- Closes a floor robot's half-round front bumper from below and guides it: 4 mm aft, and 1.2° of skew.
- Datum: robot's centre on the floor, mm. With the bumper out, its arc's centre is 1.5 ahead.
- Bumper: radius 175, inside radius 171.7 at its foot, lower edge at height 20.8. Its straight ends flare 1° and reach 12.8 behind the arc's centre. Eight bosses for 2.2 screws face down at 22.6, on radius 169 about the arc's centre, 13.7°, 28.6°, 56.5° and 86.4° each side of front.
- Two fixed Ø4 pegs, 84 each side and 129 ahead, hang from the chassis to height 18. They are the end stops.
- It slides between the chassis at 21 and a cover's rim at 18.7. The chassis's edge there has radius 162.3; whatever rises above 21 must stay outside it, also when pushed in.
- Stay clear of collars Ø53 (133 ahead) and Ø39 (113 right, 94 ahead), and of four sensor housings, 27 × 13, on radius 154.5 at 18.6° and 65° each side.
- Knocks: 3.7 kg at 0.3 m/s. Sill edges touch it from below.
- Yearly need: 300,000.

The gap is only 2.3 mm high, so this is a flat half ring 1.8 mm thick, with 0.2 mm free above and 0.3 mm below. ABS is stiff and tough enough for it and moulds flat; the mould needs no slide.

Two tongues, 12 mm wide, reach back to the pegs. Their slots are 4.4 mm wide and long enough for exactly 4.0 mm of travel. Each slot runs on one round peg, so a knock on a flank can push that side in while the other stays.

Eight bosses rise inside the bumper's wall to its own bosses at 22.6 mm. The screw heads seat at 21 mm, just inside the underside, so they don't catch on a sill. The lower outer edge is chamfered, 1.1 mm high and 1.7 mm deep, to ride up on an edge instead of butting against it. The inner edge is scalloped round the collars and sensors, with room for the travel.

The model, in CadQuery:

```python
"""Bumper strip. The origin is the bumper's arc centre at floor level, 1.5 ahead of the robot's centre; the front is -y, the left +x.

GUIDE_PEG, CASTER and BRUSH (the two collars) and the sensors are given from the robot's centre. Only the pegs' slots are
shifted by the 1.5; the other cut-outs have room enough without it.
"""

import math
import cadquery as cq

DRAFT = 1
SIDES = (1, -1)  # left, right
CLEAR_S = 2.5
BODY_R = 175
BUMPER_Y = -1.5
BUMPER_TRAVEL = 4
BUMPER_END = 15.8
BUMPER_LOW = 20.8
STRIP_Z, STRIP_R, STRIP_SEAT, BUMPER_BOSS_Z = 19, 163.5, 21, (22.6, 31)
STRIP_SCREW_R, STRIP_SCREW_ANGLES = 169, (13.7, 28.6, 56.5, 86.4)  # each side of the front
GUIDE_PEG, GUIDE_D = (84, -129), 4
CLIFF_R = 154.5
CLIFF_ANGLES = (-65, -18.6, 18.6, 65)
CASTER = (0, -133)
BRUSH = (-113, -94)


def polar(r, angle):
    return r * math.cos(math.radians(angle)), r * math.sin(math.radians(angle))


STRIP_SCREWS = [polar(STRIP_SCREW_R, s * a - 90) for a in STRIP_SCREW_ANGLES for s in SIDES]


def level(z):
    return cq.Workplane("XY", origin=(0, 0, z))


r, (x, y) = BODY_R, GUIDE_PEG
thickness = BUMPER_LOW - STRIP_Z

# A profile (r, z) swept round the front half, with straight ends that flare a degree
profile = [(STRIP_R, STRIP_Z), (r - 2.7, STRIP_Z), (r - 1, STRIP_Z + 1.1), (r - 1, BUMPER_LOW), (STRIP_R, BUMPER_LOW)]
end_plane = cq.Plane(origin=(0, 0, 0), xDir=(*polar(1, 181), 0), normal=(*polar(1, 91), 0))
arc = cq.Workplane(end_plane).polyline(profile).close().revolve(178, (0, 0, 0), (0, 1, 0))
end = cq.Workplane(end_plane).polyline(profile).close().extrude(BUMPER_END)
strip = arc.union(end).union(end.mirror("YZ"))

# guide tongues
tongues = (
    level(STRIP_Z)
    .pushPoints([(s * x, y - 4) for s in SIDES])
    .rect(12, 22)
    .extrude(thickness)
    .edges("|Z")
    .fillet(3)
)
slots = (
    level(STRIP_Z)
    .pushPoints([(s * x, y - BUMPER_Y - BUMPER_TRAVEL / 2) for s in SIDES])
    .slot2D(BUMPER_TRAVEL + GUIDE_D, GUIDE_D + 0.4, 90)
    .extrude(thickness)
)
strip = strip.union(tongues).cut(slots)

# it clears the sensors, the caster and the side brush
cliff = level(STRIP_Z).center(0, -CLIFF_R - 2.5).rect(33, 16).extrude(thickness).edges("|Z").fillet(3)
for a in CLIFF_ANGLES:
    strip = strip.cut(cliff.rotate((0, 0, 0), (0, 0, 1), a))
strip = strip.cut(level(STRIP_Z).center(*BRUSH).circle(23).extrude(thickness))
strip = strip.cut(level(STRIP_Z).center(*CASTER).circle(34).extrude(thickness))

# screw bosses, trimmed at the front
room = (
    cq.Workplane("XZ")
    .polyline([(0, STRIP_Z), (r - 3.45, STRIP_Z), (r - 3.8, 30), (0, 30)])
    .close()
    .revolve(360, (0, 0, 0), (0, 1, 0))
)
bosses = (
    level(BUMPER_LOW - 1)
    .pushPoints(STRIP_SCREWS)
    .circle(3.7)
    .extrude(BUMPER_BOSS_Z[0] - BUMPER_LOW + 1, taper=DRAFT)
    .intersect(room)
)
strip = (
    strip.union(bosses)
    .cut(level(STRIP_Z).pushPoints(STRIP_SCREWS).circle(4.5 / 2).extrude(STRIP_SEAT - STRIP_Z))
    .cut(level(STRIP_SEAT).pushPoints(STRIP_SCREWS).circle(CLEAR_S / 2).extrude(BUMPER_BOSS_Z[0] - STRIP_SEAT))
)

result = strip
```
